In a recirculating guide, 6 mm balls leave a loaded track at the end of a steel race and must turn back into a drilled passage. Design one half of that end turn; a mirrored half closes it in the balls' plane.

Measure from the race's end face, the balls' plane and the loaded row's centre. The 6.3 mm passage lies 9 mm inward. Midway between the two, 2.6 mm off the balls' plane, is a locating hole 2.15 mm across and 3 mm deep. The opposing rail's face is 1 mm outward, with a track of 3.15 mm radius that the balls must be lifted out of. A 1 mm retaining wire crosses the turn in the balls' plane, 10.4 mm out, and hooks back 3.5 mm at 10.5 mm inward. Room ends 11.1 mm out and 4.5 mm from the balls' plane. The carriage runs at 1.33 m/s in grease, and we need 1,600 of these halves a year.

A straight slide cannot core a curved tunnel, but half of it is an open groove that leaves a mould straight. With 1,600 a year a mould pays, and acetal slides well against steel balls.

The groove is 6.4 mm across for 6 mm balls, on a 4.5 mm radius that joins the two rows. The block is 11 mm long and 4.4 mm high, which leaves 1.2 mm of wall over the balls and 0.1 mm to the neighbour above. Its sides have 1° of draft.

A finger of 2.7 mm radius reaches into the rail's track, clear of its surface, and scoops the balls out. A 2 mm peg, 2.5 mm long with a bevelled tip, enters the race's hole, so the turn follows the race when that is adjusted. Half of a 1.1 mm wide groove for the wire is sunk in the parting face; the mirrored half has the rest. The hooked wire then holds both halves to the race.

CAD program (CadQuery, mm):

```python
"""Ball return: half of an end turn.

x counts from the race's end face, z from the balls' plane, and y from the carriage's centre line: the loaded row lies at y = 18.5, and inward is toward y = 0.
"""

import cadquery as cq

BALL_Y = 18.5
TRACK_GAP = 2
TURN_R = 4.5
TURN_D = 6.4
RAIL_Y = BALL_Y + TRACK_GAP / 2
TURN_Y = BALL_Y - TURN_R
RETURN_Y = BALL_Y - 2 * TURN_R
RETURN_L, RETURN_H, RETURN_SIDES, DRAFT = 11, 4.4, (4.8, RAIL_Y - 0.5), 1
PEG_D = 2
PEG_L = 2.5
PEG_Z = 2.6
FINGER_X, FINGER_R = (3.2, 8.5), 2.7
WIRE_D = 1
WIRE_R = 1.5
WIRE_PLAY = 0.1
HOOK_Y = 8
HOOK_L = 3.5


def return_hollows():
    """The turn, and the groove that the retainer hooks into."""
    slot, inner = WIRE_D + WIRE_PLAY, RETURN_L - WIRE_D - 1.5 * WIRE_PLAY
    low, high = HOOK_Y - slot / 2, HOOK_Y + slot / 2
    start, bend = RETURN_L - HOOK_L - slot, WIRE_R - slot / 2
    turn = (
        cq.Workplane("YZ", origin=(0, RETURN_Y, 0))
        .circle(TURN_D / 2)
        .revolve(180, (TURN_R, 0, 0), (TURN_R, 1, 0))
    )
    groove = (
        cq.Workplane("XY")
        .moveTo(start, low)
        .lineTo(RETURN_L + 1, low)
        .lineTo(RETURN_L + 1, RAIL_Y)
        .lineTo(inner, RAIL_Y)
        .lineTo(inner, high + bend)
        .tangentArcPoint((inner - bend, high), relative=False)
        .lineTo(start, high)
        .close()
        .extrude(slot / 2)
    )
    return turn.union(groove)


inner, outer = RETURN_SIDES
half = (
    cq.Workplane("XY", origin=(0, (inner + outer) / 2, 0))
    .rect(2 * RETURN_L, outer - inner)
    .extrude(RETURN_H, taper=DRAFT)
    .intersect(cq.Workplane("XY").box(2 * RETURN_L, 2 * BALL_Y, RETURN_H, centered=False))
)

# the finger that lifts the balls out of the rail's track
finger = (
    cq.Workplane("YZ", origin=(FINGER_X[0], 0, 0))
    .moveTo(BALL_Y - FINGER_R, 0)
    .threePointArc((BALL_Y, FINGER_R), (BALL_Y + FINGER_R, 0))
    .close()
    .extrude(FINGER_X[1] - FINGER_X[0])
)
peg = (
    cq.Workplane("YZ", origin=(0, TURN_Y, PEG_Z))
    .circle(PEG_D / 2)
    .extrude(-PEG_L)
    .faces("<X")
    .chamfer(0.3)
)

result = half.union(finger).cut(return_hollows()).union(peg)
```
